Where the encoder cable leaves a servo motor, this piece presses a rubber bush into its gland and holds the cable against a 30 N pull and against twisting. Its seat is a flat 25 mm wide, square to the cable and tilted 20 degrees from the motor's axis; from the cable's centre on that seat, the flat runs 4.3 mm to the rear and 6 mm to the front, where an upright wall begins, the gland is a slot of 12.8 x 8 mm, and 2.2 mm tapping screws enter at 8.9 mm to each side. The jacket is 5.2 mm thick and carries a crimped hexagonal ferrule, 6.4 mm across flats and 1.8 mm long, standing on the seat's plane; dust, water jets (IP65) and 81 °C must be borne, and 60,000 are wanted yearly.

The ferrule gives the cable a shape to hold, so nothing has to pinch the jacket. A six-sided pocket, 1.8 mm deep with about 0.15 mm of play, stops twisting. Its roof narrows to a 5.4 mm hole, which leaves some 12 mm² of ledge over the ferrule; 30 N press on it with about 2.5 MPa.

The hole flares toward the top, which lets the jacket lean about 9 degrees. Pulled further aside, it would bend over a sharp edge if the flare simply ended at 6 mm, so the rim is rounded to 0.5 mm, which widens the mouth to 6.8 mm. A much larger radius would run into the clamp's rounded rear edge, 0.1 mm away. The foot, 25 x 10 mm, covers all but the front 0.3 mm of the seat and closes over the bush. The front face leans 20 degrees to the foot, so it stands upright like the wall below.

At 3.6 mm thickness there is room for pocket, roof and 1.1 mm deep seats for the two screw heads. Glass-filled PBT is moulded in two plates, as every hollow opens up or down.

The model, in FreeCAD:

```python
"""Encoder cable clamp. Lies on the cover's sloping seat; its front face stands upright."""

from math import cos, pi, radians, sin, tan

import FreeCAD as App
import Part
from FreeCAD import Vector

TAPPING_CLEAR = 2.4
TOWER_W = 25
SEAT_SLOPE = 20
CLAMP_T, CLAMP_REAR, CLAMP_FRONT, CLAMP_SCREW_X, CLAMP_SINK = 3.6, 4.3, 5.7, 8.9, (4.8, 1.1)
ENCODER_CABLE = 5.2
MOUTH_R = 0.5  # the jacket bends over this rim when it is pulled aside
ENCODER_FERRULE = 6.4
FERRULE_L = 1.8
FERRULE_PLAY = 0.15
CAP_DRAFT = 1


def slope(length, angle):
    return length * tan(radians(angle))


CLAMP_SCREWS = [(i * CLAMP_SCREW_X, 0) for i in (-1, 1)]


def rectangle(x, rear, front, z):
    corners = [Vector(-x, rear, z), Vector(x, rear, z), Vector(x, front, z), Vector(-x, front, z)]
    return Part.makePolygon(corners + corners[:1])


def hexagon(flat, z):
    r = flat / cos(pi / 6)
    corners = [Vector(r * cos(i * pi / 3), r * sin(i * pi / 3), z) for i in range(6)]
    return Part.makePolygon(corners + corners[:1])


def ferrule_room():
    flat = (ENCODER_FERRULE + FERRULE_PLAY) / 2
    return Part.makeLoft([hexagon(flat + slope(FERRULE_L, CAP_DRAFT), 0), hexagon(flat, FERRULE_L)], True, True)


lean = slope(CLAMP_T, 3)
front = CLAMP_FRONT - slope(CLAMP_T, SEAT_SLOPE)
clamp = Part.makeLoft(
    [
        rectangle(TOWER_W / 2, -CLAMP_REAR, CLAMP_FRONT, 0),
        rectangle(TOWER_W / 2 - lean, -CLAMP_REAR + lean, front, CLAMP_T),
    ],
    True,
    True,
)
clamp = clamp.makeFillet(0.6, [e for e in clamp.Edges if e.CenterOfMass.z > 0.1])
clamp = clamp.cut(ferrule_room())

clamp = clamp.cut(
    Part.makeCone(ENCODER_CABLE / 2 + 0.1, ENCODER_CABLE / 2 + 0.4, CLAMP_T - FERRULE_L, Vector(0, 0, FERRULE_L))
)
mouth = [e for e in clamp.Edges if e.CenterOfMass.distanceToPoint(Vector(0, 0, CLAMP_T)) < 0.01]
clamp = clamp.makeFillet(MOUTH_R, mouth)

for x, y in CLAMP_SCREWS:
    hole = Part.makeCylinder(TAPPING_CLEAR / 2, CLAMP_T + 2, Vector(x, y, -1))
    sink = Part.makeCylinder(CLAMP_SINK[0] / 2, CLAMP_SINK[1] + 1, Vector(x, y, CLAMP_T - CLAMP_SINK[1]))
    clamp = clamp.cut(hole.fuse(sink))

result = clamp
Part.show(result)
```
